Four pillars hold up the roof plate of a small quadcopter, and the battery is strapped to that roof.

Requirements, with the pillar's lower end as datum:
- Hold the two plates 23 mm apart, face to face.
- From below, an M3 screw reaches 7 mm into the pillar; from above, another reaches 5 mm. Both are on its axis.
- The lower plate's ear is 13 mm wide round the screw, but a battery strap runs under the roof plate with its edge 3.2 mm from the screw's axis; stay within 6.4 mm diameter.
- In the hardest climb the battery loads each pillar with about 10 N along its axis.
- Outdoors, with vibration. Every gram counts.
- 4,800 a year.

The pillar sets a 23 mm gap and takes a screw at each end, so it is a bar-lathe part in 6061-T6, finished in black anodising.

The ends are 6 mm across for 4.5 mm, giving the plates a flat seat round the 3.2 mm sort of hole an M3 needs. Between them the pillar tapers over 2 mm to a 4.8 mm waist, which saves weight. Even where the thread runs under the waist, 0.9 mm of wall remains: 11 mm² of metal, so 10 N makes under 1 MPa.

Both ends are tapped M3 to 8.5 mm, more than the 7 mm screw needs, with a drilled run-out below. The two holes stop 1.5 mm short of meeting. Since the ends are identical, the pillar can't be fitted upside down. Small 0.3 mm chamfers take off the end edges.

The part in build123d (millimetres):

```python
"""Standoff."""

from functools import cache
from build123d import *

PLATE_T = 3
ARM_T = 7
BUTTON_H = 1.65  # head of an ISO 7380 M3 screw
DECK_GAP = 33
Z_BOTTOM = BUTTON_H
Z_ARM = Z_BOTTOM + PLATE_T
Z_CLAMP = Z_ARM + ARM_T
Z_DECK = Z_CLAMP + PLATE_T
Z_TOP = Z_ARM + DECK_GAP
STANDOFF_D, STANDOFF_WAIST, STANDOFF_END, STANDOFF_TAPER = 6, 4.8, 4.5, 2
STANDOFF_L = Z_TOP - Z_DECK
TAP_DEEP = 8.5
EDGE = 0.3


def outline(corners):
    """A flat face through corners (x, y, radius)."""
    with BuildSketch(mode=Mode.PRIVATE) as face:
        points = [c[:2] for c in corners]
        area = sum(a[0] * b[1] - a[1] * b[0] for a, b in zip(points, points[1:] + points[:1]))
        Polygon(*(points if area > 0 else points[::-1]), align=None)
        for x, y, radius in corners:
            if radius:
                fillet(face.vertices().sort_by_distance((x, y, 0))[0], radius)
    return face.sketch


def turned(profile):
    """The half section (radius, z) of a round piece, to revolve about z."""
    return Plane.XZ * outline([(*p, 0)[:3] for p in profile])


def standoff_profile():
    r, waist = STANDOFF_D / 2, STANDOFF_WAIST / 2
    foot = [(r - EDGE, 0), (r, EDGE), (r, STANDOFF_END), (waist, STANDOFF_END + STANDOFF_TAPER)]
    return foot + [(x, STANDOFF_L - z) for x, z in foot[::-1]]


def tapped_pillar(profile):
    """A round pillar with a blind M3 hole in each end."""
    length, core = profile[-1][1], 1.25
    hole = [(0, TAP_DEEP + 1.5 + 0.75), (core, TAP_DEEP + 1.5), (core, TAP_DEEP), (1.5, TAP_DEEP), (1.5, 0)]
    with BuildPart() as pillar:
        revolve(turned(hole + profile + [(r, length - z) for r, z in hole[::-1]]), Axis.Z)
    return pillar.part


@cache
def make_standoff():
    return tapped_pillar(standoff_profile())


result = make_standoff()
```
